A field robot's 5.4 kg battery slides out through its stern plate. This part closes the opening. Heights are from the stern plate's lower edge, widths from its middle.

- Opening: 127 mm wide, from 9 to 107 mm high.
- The stern plate has four M4 threads, at 69.5 mm to each side, 26 and 82 mm high.
- A 2 mm foam gasket, bonded to this part, seals round the opening when squeezed to 1.4 mm.
- A foam pad, 80 × 40 mm, is bonded inside and presses the pack into its socket. In a 3 g jolt the pack pushes on it with 160 N.
- The main switch's nut begins 77 mm to one side, at the height of the opening's upper edge.
- It must come off without tools, in gloves, in rain and dust.
- 50 a year.

The door must press a gasket evenly and hold back a battery, so it is a flat, stiff plate: 6061, 3 mm thick, laser-cut with its four holes in one go. At 50 a year a pressed, ribbed lid would need a tool for no gain.

Taken as a beam across the 139 mm between the screws, the plate sees 160 × 139 / 4 = 5,560 N mm in a jolt. Over its 114 mm height that is 33 MPa, and it bows about 0.5 mm.

At 150 × 114 mm it overlaps the opening by 8 mm above and below and by 11.5 mm at the sides, where the screws pass. Its edge stays 2 mm clear of the switch's nut. The 4.5 mm holes let thumb screws start easily, and the corners are rounded to 4 mm. The screws are turned by hand only, but even a hand is too strong for the gasket. At 0.3 N m an M4 screw pulls with about 0.3 / (0.2 × 0.004) = 375 N, while a soft foam, at some 0.05 MPa over 4,500 mm², needs only about 60 N from each screw to reach 1.4 mm. With nothing to stop the door, the foam would be crushed at the screws. So an aluminium ring round each hole, bonded to the inner face with epoxy, meets the stern plate when the gasket is at 1.4 mm: 4.5 mm bore, 7 mm outside and 1.4 mm high. The gasket's designer is asked for 7 mm holes to suit, which leave 2.5 mm of foam between ring and opening.

The model, in build123d:

```python
"""Battery door. It comes off by four thumb screws, and the pack slides out aft.

It is drawn at its place on the robot: y points aft and z up, and the stern plate's lower edge lies at z = 78.
"""

import math
from build123d import *

STERN_Y = 375
END_T = 6
GASKET_GAP = 1.4
DOOR_T = 3
DOOR_X = 75
DOOR_Z = (79, 193)
STOP_D = 7  # the gasket needs holes of the same size
CLEAR = {3: 3.4, 4: 4.5, 5: 5.5, 6: 6.6, 8: 9}
DOWN = (Align.CENTER, Align.CENTER, Align.MAX)
PX = (1, 0, 0)
PY = (0, 1, 0)
PZ = (0, 0, 1)


def sin(degrees):
    return math.sin(math.radians(degrees))


def cos(degrees):
    return math.cos(math.radians(degrees))


def at(point, z=PZ, x=None):
    """A place whose z points the given way."""
    return Location(Plane(origin=point, z_dir=z, x_dir=x or (PY if abs(z[0]) > 0.9 else PX if z[0] == 0 else None)))


def on(frame, places, lift=0):
    """The places, carried by a frame and lifted along their own z."""
    return [frame * p * Pos(0, 0, lift) for p in places]


def holes(d, depth, places):
    with Locations(*places):
        Cylinder(d / 2, depth, align=DOWN, mode=Mode.SUBTRACT)


def outline(points, plane=Plane.XY):
    """A sketch through corners (u, v); a third number rounds the corner, or chamfers it if negative."""
    edges, ends = [], []
    for k, p in enumerate(points):
        here, before, after = (Vector(*q[:2]) for q in (p, points[k - 1], points[(k + 1) % len(points)]))
        size, a, b = (p[2] if len(p) > 2 else 0), (before - here).normalized(), (after - here).normalized()
        half = a.get_angle(b) / 2
        leg = size * cos(half) / sin(half) if size > 0 else -size
        ends.append((here + a * leg, here + b * leg))
        if size > 0:
            edges.append(Edge.make_three_point_arc(ends[-1][0], here + (a + b).normalized() * (size / sin(half) - size), ends[-1][1]))
        elif size < 0:
            edges.append(Edge.make_line(*ends[-1]))
    edges += [Edge.make_line(p[1], q[0]) for p, q in zip(ends, ends[1:] + ends[:1]) if (p[1] - q[0]).length > 1e-6]
    face = Face(Wire(edges))
    return Location(plane) * (face if face.normal_at().Z > 0 else -face)


def oblong(us, vs, radius=0, plane=Plane.XY):
    return outline([(us[0], vs[0], radius), (us[1], vs[0], radius), (us[1], vs[1], radius), (us[0], vs[1], radius)], plane)


def side_plane(y):
    """An upright plane at y, with u = x and v = z; it faces -y."""
    return Plane.XZ.offset(-y)


STERN = side_plane(STERN_Y + END_T)
DOOR_SCREWS = [at((s * (DOOR_X - 5.5), STERN_Y + END_T, z), PY) for s in (-1, 1) for z in (104, 160)]

with BuildPart() as door:
    extrude(oblong((-DOOR_X, DOOR_X), DOOR_Z, 4, STERN.offset(-GASKET_GAP)), -DOOR_T)
    with Locations(*on(Pos(), DOOR_SCREWS, GASKET_GAP)):  # rings, bonded on after the plate is cut, stop the door where its gasket seals
        Cylinder(STOP_D / 2, GASKET_GAP, align=DOWN)
    holes(CLEAR[4], DOOR_T + GASKET_GAP, on(Pos(), DOOR_SCREWS, GASKET_GAP + DOOR_T))

result = door.part
```
